Two stepper drives in a vending machine each need a piece that holds the motor in line with the shaft it turns. The motor's face is the datum: 57 mm square, holes on a 47.14 mm square, pilot 38.1 mm across and 1.6 high. A clamp coupling up to 30 mm in diameter occupies 8 to 38 mm above it, and its screws must be reachable after assembly. The driven unit's flat face lies 47 mm above the datum and has M4 threads on the same square. In one of the drives a bearing of 32 mm outside diameter ends flush with that face and must be kept from dropping out, while its 20.4 mm inner ring and a 20 mm circlip, 1 mm thick and directly below it, turn freely. Loads reach 140 N along the axis and 2.3 N m. The total is 400 a year.

Alignment matters more than strength here, so the seat is one block of 6061-T6, 57 x 57 x 47 mm, milled. At 400 a year a casting would still need the same machining.

A recess of 38.15 mm, 3 mm deep, centres the motor by its pilot. Above it a 32 mm bore leaves 1 mm round the larger coupling. The bore stops 4 mm below the upper face and goes on at 24 mm. That ledge overlaps the 32 mm bearing's outer ring and holds it in, yet clears the inner ring and the circlip.

Four 4.5 mm holes run the full height, so long M4 screws clamp motor, seat and driven unit together. They are drilled from both ends to meet. A slot 24 mm wide and 32 high in one side spans the coupling's length and lets a key reach its screws.

The upper face has no spigot, since in one drive the flush bearing fills the bore that it would enter. Left to the M4 screws in their 4.5 mm holes, the seat could sit up to 0.25 mm off the shaft's line. So the coupling sets it, and the holes' play gives it room to move: at assembly the four screws are first made only snug, the coupling is clamped on both shafts, which draws the motor into line, and then the four screws are tightened. A replacement motor is set the same way.

CAD program (CadQuery, mm):

```python
"""Motor seat."""

import cadquery as cq

SEAT_H = 47
NEMA23 = 57
NEMA23_HOLES = 47.14
NEMA23_PILOT = 38.1
CLEARANCE = {3: 3.4, 4: 4.5, 5: 5.5, 6: 6.6, 8: 9}

seat = (
    cq.Workplane("XY")
    .rect(NEMA23, NEMA23)
    .extrude(SEAT_H)
    .faces("<Z")
    .workplane()
    .hole(24)
    .faces("<Z")
    .workplane()
    .rarray(NEMA23_HOLES, NEMA23_HOLES, 2, 2)
    .hole(CLEARANCE[4])  # with play, so that the coupling sets the seat before the screws are tightened
    .faces("<Z")
    .workplane()
    .hole(NEMA23_PILOT + 0.05, 3)
    .faces("<Z")
    .edges(cq.selectors.RadiusNthSelector(-1))
    .chamfer(0.4)
    .faces("<Z")
    .workplane()
    .hole(32, SEAT_H - 4)
)

# a key reaches the coupling's screws here
key_slot = cq.Workplane("XZ").center(0, 23).slot2D(32, 24, 90).extrude(NEMA23)

result = seat.cut(key_slot)
```
